Power joints between 800 A boxes are closed by this nut on a 1/2-13 bolt that stands 13 to 15 mm out of a conical spring washer. An electrician with a 3/4 in socket and no torque wrench must stop at about 68 N m, and an inspector must see later that he did: a red plastic disc, 1.5 mm thick with a 17.3 mm hole and a 15.5 mm mouth, clips on the nut and has to come away at that torque. The joint must still open for service with the same socket, the box is outdoors, and 12,000 nuts are needed a year.

I let the nut itself measure the torque. It has two 19 mm hexagons in line, 27 mm long in all, joined by a neck 14 mm outside and 13 mm inside. Its torsional modulus is 138 mm³, so 68 N m makes 490 MPa, about the shear strength of steel at 24 HRC. The outer hexagon twists off there. It is bored to 13 mm without thread, so the bolt's tip never holds it back.

The disc sits in a 2 mm groove in the outer hexagon and falls with it. The inner hexagon, 13 mm long with six turns of thread, stays for service.

The blank is cold-formed from 23MnB4, then tapped and necked on a lathe, because half a millimetre of wall sets the torque. Hardening to 24 HRC and zinc plating follow. Each batch needs a torque test.

The model, in CadQuery:

```python
"""Break-off nut. The inner hexagon is tapped 1/2-13; the outer one shears off at the neck."""

from math import cos, radians, tan
import cadquery as cq

UNC_12 = (12.7, 1.954)
NUT_AF, NUT_H, NUT_INNER, NUT_CHAMFER = 19, 27, 13, 1.5  # for a 3/4 in socket
NECK_D, NECK_W, NUT_BORE = 14, 2, 13  # at 24 HRC the neck shears at about 70 N m
GROOVE_D, GROOVE_Z = 17, 17  # for the disc, in the outer hexagon and as wide as the neck

corner, flat, bevel = NUT_AF / 2 + NUT_CHAMFER, NUT_AF / 2, NUT_CHAMFER * tan(radians(30))
turned = (
    cq.Workplane("XZ")
    .polyline([
        (UNC_12[0] / 2, 0), (flat, 0), (corner, bevel), (corner, NUT_H - bevel), (flat, NUT_H), (NUT_BORE / 2, NUT_H),
        (NUT_BORE / 2, NUT_INNER - 1), (UNC_12[0] / 2, NUT_INNER - 1),
    ])
    .close()
    .revolve(360, (0, 0, 0), (0, 1, 0))
)
neck = cq.Workplane("XY", origin=(0, 0, NUT_INNER)).circle(corner).circle(NECK_D / 2).extrude(NECK_W)
groove = cq.Workplane("XY", origin=(0, 0, GROOVE_Z)).circle(corner).circle(GROOVE_D / 2).extrude(NECK_W)

nut = (
    cq.Workplane("XY")
    .polygon(6, NUT_AF / cos(radians(30)))
    .extrude(NUT_H)
    .intersect(turned)
    .cut(neck)
    .cut(groove)
)

result = nut
```
